A toy rabbit holds its guitar in its left hand, and we need the visible back of that hand with its fingers. It closes the hand after the guitar has been fixed in the palm, so it must go on straight from the front.

Take the wrist's axis as the centre and the hand's seam as level 0. The palm ends there in a round rim of 11.5 mm radius, of which only the lower half is left: from 0.5 mm above the axis, measured across the neck, it is cut away to let the neck in. The guitar's neck crosses above the centre, rising 24° toward the outside; it is 10.8 mm wide, its middle is 9.2 mm from the axis, and its strings lie 0.1 mm behind the seam. Below the neck, the guitar's front wall lies 0.4 mm behind the seam. It is 2.1 mm thick with two 1.9 mm holes, at (−4.5, −3.2) and (5.4, 1.2), free for locating this piece. Children will pick at the fingers. We build 200,000 toys a year.

The fingers must appear to grip the neck, yet the piece has to drop on from the front. So they are straight, round-ended bars that lie across the strings without hooking behind the neck. That also lets an ordinary two-plate tool form the piece in ABS.

A domed back of 11.5 mm radius matches the palm's rim. It is glued there round the lower half only, as the neck takes the place of the rest. Three fingers of 4.1 to 4.8 mm radius grow from it, and a straight 2.2 mm skirt runs round the whole outline. The shell is 1.4 mm thick.

Two tapered pins reach 2.5 mm behind the seam, through the guitar's 1.9 mm holes. They set the hand's position and angle while the glue dries. Shouldered posts join them to the dome. The fingers reach up to 16 mm beyond the glued half of the rim, so a child who lifts a fingertip prises at that joint. How well the fingers resist picking depends on the glue and needs a pull test.

The part in CadQuery (millimetres):

```python
"""Left glove back."""

import math
import cadquery as cq

FRONT, REAR = 1, -1
DRAFT = 1
DOWEL_D = 1.8
DOWEL_LENGTH = 2.5
GLOVE_WALL = 1.4
PALM = ((0, 0), 11.5, 5.5)  # centre, radius, height
FINGERS = (((-4.5, -4.5), (-12.5, 4.8), 4.1), ((-1, 0), (-5.8, 10.8), 4.4), ((5.2, 1), (2.8, 14.2), 4.8))
GRIP_SKIRT = 2.2
GLOVE_DOWELS = ((-4.5, -3.2), (5.4, 1.2))


def lean(length, angle=DRAFT):
    return abs(length) * math.tan(math.radians(angle))


def slab(side):
    """All that lies on one side of a parting plane."""
    return cq.Workplane("XY").rect(300, 300).extrude(side * 80)


def peg(at, z0, z1, d, draft):
    """A round along Z, d across at z0, that widens toward z1 by its draft."""
    length = z1 - z0
    return cq.Workplane(obj=cq.Solid.makeCone(d / 2, d / 2 + lean(length, draft), length, cq.Vector(*at, z0)))


def capsule(a, b, radius):
    """A finger or bar with round ends, lying in the parting plane."""
    length = math.dist(a, b)
    mid = radius * math.sqrt(0.5)
    along = cq.Plane(origin=(*a, 0), xDir=(b[0] - a[0], b[1] - a[1], 0), normal=(0, 0, 1))
    return (
        cq.Workplane(along)
        .moveTo(-radius, 0)
        .threePointArc((-mid, mid), (0, radius))
        .lineTo(length, radius)
        .threePointArc((length + mid, mid), (length + radius, 0))
        .close()
        .revolve(360, (0, 0), (1, 0))
    )


def dowel(at, root=12):
    """A locating pin on a shouldered post."""
    return peg(at, 0, root, DOWEL_D + 1, DRAFT).union(peg(at, -DOWEL_LENGTH, 1, DOWEL_D - 0.2, 2))


def knuckles(wall=0.0):
    """The back of a glove: a domed palm and its fingers, which reach to both sides of the seam."""
    centre, radius, height = PALM
    rim, top = radius - wall, height - wall
    body = (
        cq.Workplane("XZ")
        .moveTo(rim, 0)
        .spline([(0.72 * rim, 0.72 * top), (0, top)], tangents=[(-0.05, 1), (-1, 0)], includeCurrent=True)
        .lineTo(0, -1)
        .lineTo(rim, -1)
        .close()
        .revolve(360, (0, 0), (0, 1))
        .translate((*centre, 0))
    )
    for a, b, r in FINGERS:
        body = body.union(capsule(a, b, r - wall))
    return body


def glove_back(wall=0.0):
    past = 0.3 if wall else 0
    back = knuckles(wall).cut(slab(REAR))
    skirt = cq.Solid.extrudeLinear(back.faces("<Z").val(), cq.Vector(0, 0, -(GRIP_SKIRT + past)))
    return back.union(cq.Workplane(obj=skirt)).translate((0, 0, GRIP_SKIRT))


back = glove_back().cut(glove_back(GLOVE_WALL))

# Bosses, trimmed where they run into the wall of a half shell.
outside = slab(FRONT).cut(glove_back(GLOVE_WALL / 2))
for at in GLOVE_DOWELS:
    back = back.union(dowel(at).cut(outside))

result = back
```
